Two covers enclose the panning head of a ball launcher and meet on its centre plane; this is the far one. Datum: pan axis at the covers' underside, x forward, h up, depth from the centre plane, mm.

- Other cover: its two screw bosses, for 2.9 mm screws, end 34 beyond the centre plane at (-102, 96) and (-104, 56). Screws come from this side.
- Frame tabs inside: undersides at h 5, M3 nuts at x -88 and 5, depth 46.
- Ventilated top piece: stands in the roof at x -120 to 14, depth 46. Its flange, 2.5 thick, reaches depth 50.5 with its foot at h 114.
- Frame plate and ball elbow reach out at the front, to depth 38.
- Below: the 70 mm pan hub, and a fixed post 8.7 across at radius 44, 31.5 degrees off the rear. The cover swings 22 degrees each way past it.
- A 6 mm cable with its plugs on enters the underside at x 21, depth 45.5 (bushing 11.1 x 10).
- Inside parts reach depth 43, the tabs 51.
- 2,000 a year, indoors.

The cover carries only the light top piece, so it is moulded ABS with a 2.5 mm wall. It spans x -125 to 34, is 120 mm high and 55 mm deep, with a raised panel to 61 mm.

The screws must reach bosses 34 mm beyond the centre plane. Two hollow posts therefore run from this cover's face across the plane to meet them. The screw heads sit deep inside, and a 16 mm screw is enough.

The top piece needs no screws. A ledge under its flange and the cover's roof above trap it when the halves close. Two more screws from below pull the cover to the frame's tabs.

The underside is open round the hub, and over x -51 to -4 out to depth 41 for the fixed post. The post meets the edge about 3 degrees past the 22 degree swing. From the cable's hole a slit of about 6 mm runs to the hub's opening, so the cable is laid in with its plugs on. A slide forms the holes in the underside.

The part in CadQuery (millimetres):

```python
"""Head cover far: x is forward, y is the height h, and the depth runs toward -z; it is drawn toward +z and mirrored at the end."""

import math
import cadquery as cq

WALL = 2.5
DRAFT, FINE = 1, 0.6  # degrees: on walls; on bosses, ribs and bores
CLEAR_3 = 3.4
TOWER_D, WELL_D = 10, 6.4  # a hollow boss, and the well for the screw's head in it
BUSHING_HOLE, BUSHING_FLATS, BUSHING_HEAD, BUSHING_SINK = 11.1, 10, 14.1, 0.2  # strain relief bushing for a 6 mm cable
CABLE_SLIT = 6.2  # from a bushing's hole to the edge, so that a cable is laid in with its plugs on
BOX_X0 = -125
BOX_X1 = 34
BOX_H = 120
BOX_Y = 55
BOX_R = 30
PANEL_Y = 61
PANEL_IN = 10
HUB_D = 70
CHEEK_Y = 36
SHEET_T = 2
CHEEK_FOOT = 5
TAB_XS = (-88, 5)
TAB_Y = 46
BOX_SCREWS = [(-102, 96), (-104, 56)]
HEAD_CABLES_AT = (21, 45.5)
BOX_JOINT = 34
TIER_X0 = -120
TIER_X1 = 14
TIER_Y = 46
TIER_FOOT = 114


def oblong(x0, x1, y0, y1, radii=()):
    """A rectangle; the radii round its corners, counterclockwise from (x0, y0)."""
    sketch = cq.Sketch().polygon([(x0, y0), (x1, y0), (x1, y1), (x0, y1), (x0, y0)])
    for corner, radius in zip(("<X and <Y", ">X and <Y", ">X and >Y", "<X and >Y"), radii):
        sketch = sketch.reset().vertices(corner).fillet(radius)
    return sketch.reset()


def lean(height, draft=DRAFT):
    """How far a drafted wall leans over that height."""
    return height * math.tan(math.radians(draft))


def rise(profile, z0, z1, draft=DRAFT):
    """Extrudes a profile from z0 to z1; it narrows toward z1 by the draft."""
    solid = cq.Workplane("XY").placeSketch(profile).extrude(abs(z1 - z0), taper=draft)
    return (solid if z1 > z0 else solid.mirror("XY")).translate((0, 0, z0))


def posts(tips, d, length, way=(0, 0, 1), draft=DRAFT):
    """Drafted bosses or cored holes, d across at the tip and wider toward the root."""
    return cq.Compound.makeCompound(
        [cq.Solid.makeCone(d / 2, d / 2 + lean(length, draft), length, cq.Vector(*tip), cq.Vector(*way)) for tip in tips]
    )


def screws_at(z):
    return [(x, y, z) for x, y in BOX_SCREWS]


def box_outline(by=0):
    return oblong(BOX_X0 + by, BOX_X1 - by, by, BOX_H - by, [r - by for r in (BOX_R, 6, 8, 6)])


def panel_outline(by=0):
    edge = PANEL_IN + by
    return oblong(BOX_X0 + edge, BOX_X1 - edge + 1, edge, BOX_H - edge, [r - by for r in (BOX_R - PANEL_IN, 5, 6, 6)])


def head_cover_room():
    x, z = HEAD_CABLES_AT
    room = (
        rise(box_outline(WALL), 0, BOX_Y - WALL)
        .faces(">Z").edges().fillet(1.5)
        .union(rise(panel_outline(WALL), BOX_Y - WALL, PANEL_Y - WALL, draft=6))
        .union(rise(oblong(TIER_X0 - 1.1, TIER_X1 + 1.1, TIER_FOOT, BOX_H + 3), 0, TIER_Y + 0.2))  # the vent tier stands in this opening
        .union(rise(oblong(0, BOX_X1 + 3, 8, BOX_H + 3), 0, CHEEK_Y + SHEET_T + 3))  # the frame plate and the elbow reach out here
        .union(rise(oblong(-10, BOX_X1 + 3, -3, 12), 0, HUB_D / 2 + 1))
        .union(rise(oblong(x - CABLE_SLIT / 2 - 0.1, x + CABLE_SLIT / 2 + 0.1, -3, 12), HUB_D / 2, z - BUSHING_FLATS / 2 + 1.2))
        .union(rise(oblong(-51, -4, -3, 12), 0, 41))  # room for the fixed post, which meets this opening's edge 3 degrees past the swing
        .cut(rise(oblong(TIER_X0 + 8, TIER_X1 - 4, TIER_FOOT - 1.9, TIER_FOOT), BOX_Y - 2, TIER_Y + 0.5))  # ledge under the tier's flange
    )
    for x in TAB_XS:
        room = room.cut(rise(oblong(x - 5, x + 5, 1, CHEEK_FOOT + 0.04), BOX_Y - 2, TAB_Y - 4.5, FINE))
    return room.cut(posts(screws_at(0), TOWER_D + 1, PANEL_Y))


def bushing_hole(seat):
    """A hole with two flats and a spot face; seat is the bushing's seat, with z outward."""
    depth = WALL + 0.2
    hole = (
        cq.Workplane(seat).circle(BUSHING_HOLE / 2).extrude(-depth)
        .intersect(cq.Workplane(seat).rect(BUSHING_HOLE + 1, BUSHING_FLATS).extrude(-depth))
    )
    return hole.union(cq.Workplane(seat).circle((BUSHING_HEAD + 0.4) / 2).extrude(1))


COVER_SEAT = cq.Plane(
    origin=(HEAD_CABLES_AT[0], lean(HEAD_CABLES_AT[1]) + BUSHING_SINK, HEAD_CABLES_AT[1]),
    xDir=(1, 0, 0),
    normal=(0, -1, 0),
)

cover = (
    rise(box_outline(), 0, BOX_Y)
    .faces(">Z").edges().fillet(4)
    .union(rise(panel_outline(), BOX_Y - WALL, PANEL_Y, draft=6))
    .faces(">Z").edges().fillet(2.5)
    .cut(head_cover_room())
    .union(posts(screws_at(-BOX_JOINT), TOWER_D + 1 - 2 * lean(BOX_JOINT), BOX_JOINT))
    .cut(posts(screws_at(WALL - BOX_JOINT), WELL_D + 0.6, PANEL_Y + BOX_JOINT - WALL))
    .cut(cq.Workplane("XY", origin=(0, 0, -BOX_JOINT)).pushPoints(BOX_SCREWS).circle(CLEAR_3 / 2).extrude(WALL))
    .cut(posts([(x, CHEEK_FOOT + 0.5, TAB_Y) for x in TAB_XS], CLEAR_3, CHEEK_FOOT + 0.5, (0, -1, 0), FINE))
    .cut(bushing_hole(COVER_SEAT))
)

result = cover.mirror("XY")
```
